- Houses the lift and stop controls beside a person lying on a raised platform.
- Datum: box centre on the platform, x to the rear.
- Free space on the platform: x −62 to 64. Every millimetre of width is taken from the user.
- Two M12 toggle switches at x −33 and −11. Bodies are 17.5 × 29 mm and reach 28 mm behind the panel; levers swing across the box. A guard with a 2 mm floor and a 2.5 mm nut also go on their 12 mm of thread.
- One M16 stop button at x 36: 30 mm head, 9.5 mm of thread with a 4 mm nut, reaching 34 mm down from the panel's front.
- A six-core cable comes up through the platform at x 44. Its cores need room to bend below the switches.
- The user strikes the stop button with a hand.
- One a year, for indoor use.

The switches set the least size. The toggle bodies are 29 mm across the box, and a width of 56 mm leaves 11 mm on each side of them for wires. The length is 120 mm, inside the 126 mm available.

A height of 58 mm leaves 26 mm below the toggles and 24 mm below the stop button for the wires.

The box is a hood, open below. The toggle switches and wires go in from underneath. The stop button goes in from above, and its nut and contacts are fitted from underneath. The platform closes the box. The panel is 4 mm thick, to stand a blow on the stop button. With the guard and nut it uses 8.5 of the toggles' 12 mm of thread, and with its own nut the button uses 8 of 9.5 mm. The side walls are 2.4 mm.

Each corner has a deep well down to a 5.5 mm foot, so short wood screws are driven from above and nothing sticks out at the sides. It is printed in PLA with the panel on the bed, which gives a flat face and needs no tooling for a single box.

The model, in CadQuery:

```python
"""Switch box. Hood, open below, with a screw well in each corner."""

import cadquery as cq

BOX_L, BOX_W, BOX_H, BOX_WALL, BOX_TOP = 120, 56, 58, 2.4, 4
BOX_HOLES, BOX_FOOT = (106, 42), 5
TOGGLE_X, TOGGLE_PITCH, STOP_X = -22, 22, 36
TOGGLE_D = 12
BUTTON_D = 16
CORNERS = [(-1, -1), (1, -1), (-1, 1), (1, 1)]  # front right, rear right, front left, rear left


def grid(size, x=0, y=0):
    """The four corners of a hole pattern about (x, y)."""
    return [(x + i * size[0] / 2, y + j * size[1] / 2) for i, j in CORNERS]


TOGGLES_X = (TOGGLE_X - TOGGLE_PITCH / 2, TOGGLE_X + TOGGLE_PITCH / 2)

posts = (
    cq.Workplane("XY")
    .pushPoints(grid((BOX_HOLES[0] + 8, BOX_HOLES[1] + 8)))
    .rect(20, 20)
    .extrude(BOX_H)
    .edges("|Z")
    .fillet(6)
)
cavity = (
    cq.Workplane("XY")
    .rect(BOX_L - 2 * BOX_WALL, BOX_W - 2 * BOX_WALL)
    .extrude(BOX_H - BOX_TOP)
    .cut(posts)
)

box = (
    cq.Workplane("XY")
    .rect(BOX_L, BOX_W)
    .extrude(BOX_H)
    .edges("|Z")
    .fillet(7)
    .faces(">Z")
    .chamfer(0.8)
    .cut(cavity)
)
box = (
    box.copyWorkplane(cq.Workplane("XY", origin=(0, 0, BOX_FOOT + 0.5)))
    .pushPoints(grid(BOX_HOLES))
    .circle(4)
    .cutBlind(BOX_H)
    .pushPoints(grid(BOX_HOLES))
    .cskHole(4, 8, 90)
)
box = (
    box.copyWorkplane(cq.Workplane("XY", origin=(0, 0, BOX_H)))
    .pushPoints([(x, 0) for x in TOGGLES_X])
    .hole(TOGGLE_D + 0.4, BOX_TOP)
    .pushPoints([(STOP_X, 0)])
    .hole(BUTTON_D + 0.4, BOX_TOP)
)

result = box
```
